Design the rear closure of an aluminium instrument tube slung under a glider in plastic and rubber clamps. Distances run from the tube's rear face.

The tube, 114.3 mm across, has a 105.5 mm land for 14 mm, then a lead-in to a 103 mm seal bore. Four M4 radial screws sit 8 mm in, at 45°, in countersinks left as bare metal. A 76 mm battery starts 27.5 mm in, behind foam squeezed to 5.5 mm, with its plug on the axis. A 4 mm data lead passes it to starboard, 41 mm from the axis.

Outside, port side, go an M16 × 1.5 socket and a vent valve, with stems 14 mm long and 28 mm flat seats. A vertical 10 mm peg, 15 mm behind the face, comes down to 47 mm above the axis. It must stop the 16.5 kg package sliding or turning.

The tube needs its own zinc anode, fixed by M5. Sea water, 2 MPa. Ten a year.

Because the clamps insulate the tube, its anode has to reach it through this part, so the part is metal: 6061, turned from bar, then milled for its ports. It is anodised except on its threads and the anode's seat, so the screws join anode and tube.

A spigot 102.8 mm across carries two O-rings, and a shoulder takes the sea's thrust. Inside, a 76.4 mm seat, 16 mm deep, holds the battery's end. Behind it a 60 mm bore leaves room for plugs and lead. A 10 mm wide notch lets the data lead past the seat.

The body tapers over 85 mm. The socket and valve sit 25 and 55 mm behind the face, which just keeps their 28 mm seats apart. Those seats are 49 and 44 mm from the axis, deep enough to be full circles on the taper. The peg's hole is 10.5 mm and blind, with 16 mm of metal under it. The end wall is 18 mm, so the anode's thread stays blind.

CAD program (CadQuery, mm):

```python
"""Pod end.

x = 0 is the tube's rear face; +x runs aft, +y to starboard and +z up.
"""

import math
import cadquery as cq

PITCH = {3: 0.5, 4: 0.7, 5: 0.8, 6: 1.0, 8: 1.25, 10: 1.5}
PORT_THREAD = (16, 1.5)  # bulkhead socket and vent valve, M16 x 1.5
PIN_10 = 10
EDGE = 0.5  # lead-in chamfer
LAND_L = 14
SPOT_D = 28
POD_R = 57.15
POD_TUBE = (165, 1120)
POD_END_L = 85
POD_END_R = 42
POD_SEAL_R, POD_LAND_R, POD_SPIGOT, POD_SCREW_X, POD_GROOVES = 51.5, 52.75, 38, 8, (22.5, 30)  # radii of the tube's seal bore and screw land; the spigot's length; the screws and the grooves' centres, from the seam
POD_PORTS = {"socket": (25, 49), "vent": (55, 44)}  # on the port side of the pod's end: behind its seam, and the seat's distance from the axis
POD_GROOVE = (4.7, 2.7)
POD_UNIT_R = 38
POD_END_SEAT = 16
POD_SHOULDER_R = 30
POD_LEAD_W = 10
POD_NOTCH = (39, 45)
PEG_X = 150
PEG_PLAY = 0.5
PEG_SEAT = 11


def tapped(size, depth):
    """What a blind tapped hole removes, down from z = 0."""
    r = (size - PITCH[size]) / 2
    end = depth + 2.5 * PITCH[size]
    point = r / math.tan(math.radians(59))
    return (
        cq.Workplane("XZ")
        .polyline([(0, 1), (size / 2, 1), (size / 2, -depth), (r, -depth), (r, -end), (0, -end - point)])
        .close()
        .revolve(360, (0, 0, 0), (0, 1, 0))
    )


def groove(x, r, size):
    """The four corners of an O-ring groove, for an outline that runs toward +x."""
    width, depth = size
    return [(x - width / 2, r), (x - width / 2, r - depth), (x + width / 2, r - depth), (x + width / 2, r)]


POD_SPIGOT_R, POD_SPIGOT_LAND_R, POD_SEAT_R = POD_SEAL_R - 0.1, POD_LAND_R - 0.15, POD_UNIT_R + 0.2
POD_SPIGOT_LINE = [
    (-POD_SPIGOT, POD_SPIGOT_R - 0.8), (3 - POD_SPIGOT, POD_SPIGOT_R), *(p for x in POD_GROOVES[::-1] for p in groove(-x, POD_SPIGOT_R, POD_GROOVE)),
    (EDGE - LAND_L, POD_SPIGOT_R), (EDGE - LAND_L, POD_SPIGOT_LAND_R), (0, POD_SPIGOT_LAND_R), (0, POD_R),
]
POD_END_WALL = 18

floor, seat = POD_END_L - POD_END_WALL, POD_END_SEAT - POD_SPIGOT
end = (
    cq.Workplane("XY")
    .polyline([
        *POD_SPIGOT_LINE,
        (POD_END_L, POD_END_R), (POD_END_L, 0), (floor, 0), (floor, POD_SHOULDER_R), (seat, POD_SHOULDER_R), (seat, POD_SEAT_R),
        (EDGE - POD_SPIGOT, POD_SEAT_R), (-POD_SPIGOT, POD_SEAT_R + EDGE),
    ])
    .close()
    .revolve(360, (0, 0, 0), (1, 0, 0))
    .faces(">X").edges().fillet(10)
)

# notch
end = end.cut(
    cq.Workplane("YZ", origin=(-POD_SPIGOT, 0, 0))
    .center(POD_NOTCH[0] / 2, 0)
    .slot2D(POD_NOTCH[0] + POD_LEAD_W, POD_LEAD_W)
    .extrude(POD_NOTCH[1])
)

# spigot screws
screw = tapped(4, 9).translate((-POD_SCREW_X, 0, POD_SPIGOT_LAND_R))
for angle in (45, 135, 225, 315):
    end = end.cut(screw.rotate((0, 0, 0), (1, 0, 0), angle))

# ports, each a flat seat and a thread through the wall
for x, port_seat in POD_PORTS.values():
    port = cq.Workplane("XZ", origin=(x, -port_seat, 0))
    end = end.cut(port.circle(SPOT_D / 2).extrude(POD_R - port_seat + 1))
    end = end.cut(port.circle(PORT_THREAD[0] / 2).extrude(-(port_seat - POD_SHOULDER_R + 2)))

# peg
end = end.cut(
    cq.Workplane("XY", origin=(POD_TUBE[0] - PEG_X, 0, POD_R - PEG_SEAT))
    .circle((PIN_10 + PEG_PLAY) / 2)
    .extrude(PEG_SEAT + 1)
)

# anode
end = end.cut(tapped(5, 10).rotate((0, 0, 0), (0, 1, 0), 90).translate((POD_END_L, 0, 0)))

result = end
```
